Design the mount for a worm gearmotor that drives a crank and connecting rod on a bench rig.

Heights are from the base, a 9.5 mm acrylic sheet, and sideways sizes from the motor shaft. The shaft is level, 70 mm up. The motor sits behind the mount and has a 19.8 mm pilot, 5 long, and three M5 threads: 32 right and 24 up, 32 left and 24 up, 32 right and 24 down. Its body comes down to 27 mm above the base.

Steel strips under the acrylic give four M4 threads, at 49.5 left and 30.5 right, 21.3 and 50.7 mm behind the mount's front face. The rod runs sideways, 29 mm in front of that face, and pushes and pulls with about 25 N at up to 120 rpm. The motor weighs 0.45 kg. One a year.

The rod pushes sideways, so an upright leg that faces forward takes the load in its own plane, where it is stiffest. The 25 N at 70 mm height gives 1.75 N m, or about 22 N on bolts 80 mm apart. Being 29 mm out in front adds 0.7 N m of twist.

A standard aluminium angle, 101.6 x 63.5 with a 6.35 wall, does this with no welding or bending. It is sawn to 121 mm and drilled. The tall leg leaves nearly 5 mm of metal above the upper motor screws. The foot runs back under the motor, where there is 20 mm of room for the bolt heads.

A 20 mm hole locates the pilot, which stays inside the wall's thickness, and three 5.5 mm holes take the motor screws. Four 4.5 mm holes in the foot reach the steel strips, so the acrylic is only clamped.

CAD program (FreeCAD, mm):

```python
"""Stroke angle.

The origin is at the middle of its length, on the base and in the front face; the motor shaft is at x = 9.5, z = 70.
STROKE_ANGLE_X and STROKE_SHAFT are places on the whole rig, with heights from the bench.
"""

import FreeCAD as App
import Part
from FreeCAD import Vector

Y = Vector(0, 1, 0)
Z = Vector(0, 0, 1)
CLEAR = {4: 4.5, 5: 5.5}
BASE_T = 9.5
FOOT_H = 6
DECK = FOOT_H + BASE_T
STRIP_PITCH = 29.4
ANGLE = (63.5, 101.6, 6.35)  # foot, height, wall
STROKE_ANGLE_X = -243.5
STROKE_ANGLE_L = 121
STROKE_SHAFT = (-234, 85.5)
WORM_PILOT = 20
WORM_SCREWS = [(32, -24), (-32, 24), (32, 24)]


def round_bar(at, way, d, length):
    return Part.makeCylinder(d / 2, length, at, way)


def clear(size, at, along, depth):
    """A clearance hole."""
    return round_bar(at, along, CLEAR[size], depth)


def spaced(count, pitch):
    return [(k - (count - 1) / 2) * pitch for k in range(count)]


def grid(along, across):
    return [(a, b) for a in spaced(2, along) for b in spaced(2, across)]


def motor_holes(x, z):
    """Pilot and screw holes of a worm gearmotor in the upright leg of an angle."""
    screws = [Vector(x + u, 0, z + v) for u, v in WORM_SCREWS]
    return [clear(5, at, Y, ANGLE[2]) for at in screws] + [round_bar(Vector(x, 0, z), Y, WORM_PILOT, ANGLE[2])]


STROKE_FOOT_HOLES = [clear(4, Vector(x, 36 + y, ANGLE[2]), -Z, ANGLE[2]) for x, y in grid(80, STRIP_PITCH)]
STROKE_MOTOR_HOLES = motor_holes(STROKE_SHAFT[0] - STROKE_ANGLE_X, STROKE_SHAFT[1] - DECK)
STROKE_ANGLE_HOLES = STROKE_FOOT_HOLES + STROKE_MOTOR_HOLES


def angle_corners(foot, height, wall):
    """An angle with its heel at the origin."""
    return [(0, 0), (foot, 0), (foot, wall), (wall, wall), (wall, height), (0, height)]


length = STROKE_ANGLE_L
holes = STROKE_ANGLE_HOLES

points = [Vector(-length / 2, y, z) for y, z in angle_corners(*ANGLE)]
section = Part.Face(Part.makePolygon(points + points[:1]))
angle = section.extrude(Vector(length, 0, 0))

result = angle.cut(holes)
Part.show(result)
```
